Design the base for a belt reducer that drives a laser cutter's gantry. It is welded onto a 1.5 mm sheet shelf. The datum is the pad's centre on the shelf; x runs along the reducer's shaft.

- Both feet must sit 12 mm above the shelf, level with the shaft's outer bearings.
- Bearing block: foot 12 x 66 mm, centred at x = -18, M5 screws at y = ±26.
- Motor bracket: foot 12 x 88 mm, centred at x = +18, M5 screws at y = ±37.
- The screws reach 7 mm below the feet.
- Drive reaction: up to 6 N m about the shaft's axis, besides a 1.1 kg motor overhanging toward +x.
- Room across the shelf: y = -50 to +50.
- 200 a year.

The shelf is far too thin for threads, and the feet need one common surface. A single 12 mm S235 plate provides both: its thickness alone sets the height, with no packing or milling.

The drive's 6 N m acts on the bracket's two screws, 74 mm apart, as about 81 N each. Seven millimetres of M5 thread in steel holds that easily. The holes go right through the plate, so tapping is simple, and the shelf beneath needs no holes.

The plate is 120 x 90 mm. The 90 mm width just carries the 88 mm bracket foot and leaves 5 mm each side for the weld. The length reaches 36 mm beyond the feet, which spreads the overhung motor's weight over more of the thin shelf. It is laser cut with 6 mm corners, drilled, tapped, and then welded and coated with the cabinet.

The part in FreeCAD (millimetres):

```python
"""Reducer pad."""

import FreeCAD as App
import Part
from FreeCAD import Vector

DECK = 742
SHELF = 738
PAD_T = 8  # plates on the deck, under the shaft's outer bearings; this pad comes level with them
BLOCK_T = 12
BLOCK_SCREWS = 52
RAIL_BED_Z = DECK + PAD_T
Y_BRACKET_SCREWS = 74
STUB_SHOULDER = 12
SIDES = (-1, 1)


def two(a, b, centre=(0, 0)):
    """Two spots, (a, b) apart."""
    return [(centre[0] + s * a / 2, centre[1] + s * b / 2) for s in SIDES]


def circles(d, spots=((0, 0),)):
    return [Part.Face(Part.Wire(Part.Circle(Vector(u, v, 0), Vector(0, 0, 1), d / 2).toShape()))
            for u, v in spots]


x = STUB_SHOULDER + BLOCK_T / 2
height = RAIL_BED_Z - SHELF
pad = Part.makeBox(120, 90, height, Vector(-60, -45, 0))
pad = pad.makeFillet(6, [e for e in pad.Edges if e.BoundBox.ZLength > height / 2])
holes = circles(5, two(0, BLOCK_SCREWS, (-x, 0)) + two(0, Y_BRACKET_SCREWS, (x, 0)))
pad = pad.cut([h.extrude(Vector(0, 0, height)) for h in holes])

result = pad
Part.show(result)
```
